Three small electronic units run the screen, voice and projector of a service robot. They need a common tray that can be wired on the bench and fitted in one go.

Datum: the tray's centre; mm.
- Supports: M4 standoffs at x = ±148, y = -45 and 25, over vents in the deck. They are 12 long, 3 of it in the deck plate, so the tray's underside lies 9 above the deck.
- Converter 80 x 50 at x = -100; computer 88 x 66 at x = 0; amplifier 60 x 45 at x = 100. All have their long side along y.
- Each has two M4 ears on its long axis, 7 beyond its ends.
- Together they weigh 0.34 kg and give off about 20 W.
- Free room: x = -162 to 180, y = -90 to 75.
- Once fitted, nobody can reach underneath with a spanner.

Two a year, indoors.

Weight is trivial here; heat and access decide the shape. The tray is a flat sheet of 5052-H32, 320 x 124 x 2, laser cut. Two millimetres is stiff enough for 0.34 kg and holds clinch nuts well.

Because no spanner fits below, the units screw into nuts pressed into the tray. Their six holes are 5.4, at y = ±47 for the converter, ±51 for the computer and ±37 for the amplifier. The computer's pair sets the depth of the tray: it leaves 11 from hole centre to edge.

Under each unit I cut a window 16 shorter and 12 narrower than its case. Air from the deck's vents reaches the case directly, and the unit still rests on a rim all round.

Four 4.5 holes match the standoffs. They lie 12 from the ends, so the tray keeps within the free room. Corners are rounded at 6 for hands and leads.

CAD program (CadQuery, mm):

```python
"""Signal plate."""

import cadquery as cq

SIDES = (1, -1)  # left, right
CLEAR = {4: 4.5}  # clearance holes, ISO 273 medium
EAR = 7
CLINCH_HOLE = 5.4
UNITS = {  # size, place and turn on the plate
    "Signal converter": ((80, 50, 24), (-100, 0, 90)),
    "Signal computer": ((88, 66, 30), (0, 0, 90)),
    "Amplifier": ((60, 45, 20), (100, 0, 90)),
}
SIGNAL_PLATE = (320, 124, 2)
SIGNAL_HOLES = [(s * 148, y) for s in SIDES for y in (-45, 25)]


def unit_vent(place, length, width, thickness):
    """An opening for air under a bought unit."""
    return place.rect(length - 16, width - 12).extrude(thickness).edges("|Z").fillet(6)


def unit_ears(place, length, thickness):
    """The holes for the screws of a bought unit."""
    ears = [(s * (length / 2 + EAR), 0) for s in SIDES]
    return place.pushPoints(ears).circle(CLINCH_HOLE / 2).extrude(thickness)


result = (
    cq.Workplane("XY")
    .box(*SIGNAL_PLATE, centered=(True, True, False))
    .edges("|Z")
    .fillet(6)
    .faces(">Z")
    .workplane(origin=(0, 0, 0))
    .pushPoints(SIGNAL_HOLES)
    .hole(CLEAR[4])
)

for (length, width, _), (x, y, turn) in UNITS.values():
    place = cq.Workplane("XY", origin=(x, y, 0)).transformed(rotate=(0, 0, turn))
    result = result.cut(unit_vent(place, length, width, SIGNAL_PLATE[2]))
    result = result.cut(unit_ears(place, length, SIGNAL_PLATE[2]))
```
